For the free-running front wheel of a light indoor robot car, design the body that carries a bought rubber ring. Datum: the axle's centre, midway between two plywood cheeks.

- Ring: standard O-ring, 22 mm inside, 2.5 mm cord, which thins to about 2.4 when stretched. With the ring on, the wheel must measure 29 mm.
- Axle: 2 mm steel, knurled to 2.12 mm over its middle 8 mm. It turns with the wheel.
- Cheeks: inner faces 10.5 mm apart; the axle runs in them.
- Load: 16 N up from the floor, and side scrub as the car turns.
- A cross plate comes to 15 mm from the axle, so nothing may grow beyond that radius.

20,000 a year.

A ring that only sat on a flat rim would roll off when the wheel scrubs sideways. It gets a round groove, half the cord deep, with 0.8 mm of rim each side. The groove's floor is 24.3 mm across, which stretches the 22 mm ring by a tenth so it holds itself. The body is then 26.6 mm across, and the ring brings it to 29.

The body is HDPE, injection moulded, with slides for the groove. The rim is 4 mm wide and tapers into a 1.8 mm web, so no part is thick.

The boss is 9.5 mm long in the 10.5 mm gap. It keeps the wheel centred without washers, and 0.5 mm at each end leaves room for the sprue's stub. At 5 mm across it leaves 1.5 mm of wall round a 1.96 mm bore, which grips the axle's knurls. Lead-ins at both ends let the axle start from either side.

CAD program (CadQuery, mm):

```python
"""Front wheel."""

from math import radians, tan
import cadquery as cq

PLY = 2.5
PRESS_BORE = 1.96  # in mouldings, on straight knurls that stand out to 2.12
BORE_LEAD = 0.3
BOSS_PLAY = 0.5  # at each end of a boss that is gated on its face: room for the sprue's stub
BOSS_D, BOSS_R = 5, 0.6  # across the boss, and the fillets where the web meets boss and rim
DRAFT = tan(radians(1))
CHEEK_PITCH = 13
FRONT_WHEEL_D = 29
RING_CORD, RING_GRIP = 2.4, 0.05  # a standard O-ring 22 x 2.5 as it sits, stretched by a tenth
RING_R = (FRONT_WHEEL_D - RING_CORD) / 2
PULLEY_D = 2 * RING_R  # the groove is half the cord deep
PULLEY_W, PULLEY_WEB, PULLEY_RIM = 4, 1.8, 2
PULLEY_BOSS_L = CHEEK_PITCH - PLY - 2 * BOSS_PLAY


def press_bore(low, high, d=PRESS_BORE):
    """The half section of a bore that grips a shaft, with a lead-in at each end, from the top down."""
    r = d / 2
    return [(r + BORE_LEAD, high), (r, high - BORE_LEAD), (r, low + BORE_LEAD), (r + BORE_LEAD, low)]


web, end, r, edge = PULLEY_WEB / 2, PULLEY_BOSS_L / 2, BOSS_D / 2, PULLEY_D / 2
side = [(r - DRAFT * (end - web), end), (r, web), (edge - 2 * PULLEY_RIM, web), (edge - PULLEY_RIM, PULLEY_W / 2), (edge, PULLEY_W / 2)]
outline = [(x, -z) for x, z in side] + side[::-1] + press_bore(-end, end)
section = (
    cq.Sketch()
    .polygon(outline + outline[:1])
    .vertices(cq.selectors.BoxSelector((0, -2 * web, -1), (edge, 2 * web, 1)))
    .fillet(BOSS_R)
    .reset()
    .push([(RING_R + RING_GRIP, 0)])
    .circle(RING_CORD / 2, mode="s")
    .reset()
)
wheel = cq.Workplane("XZ").placeSketch(section).revolve(360, (0, 0, 0), (0, 1, 0))

result = wheel
```
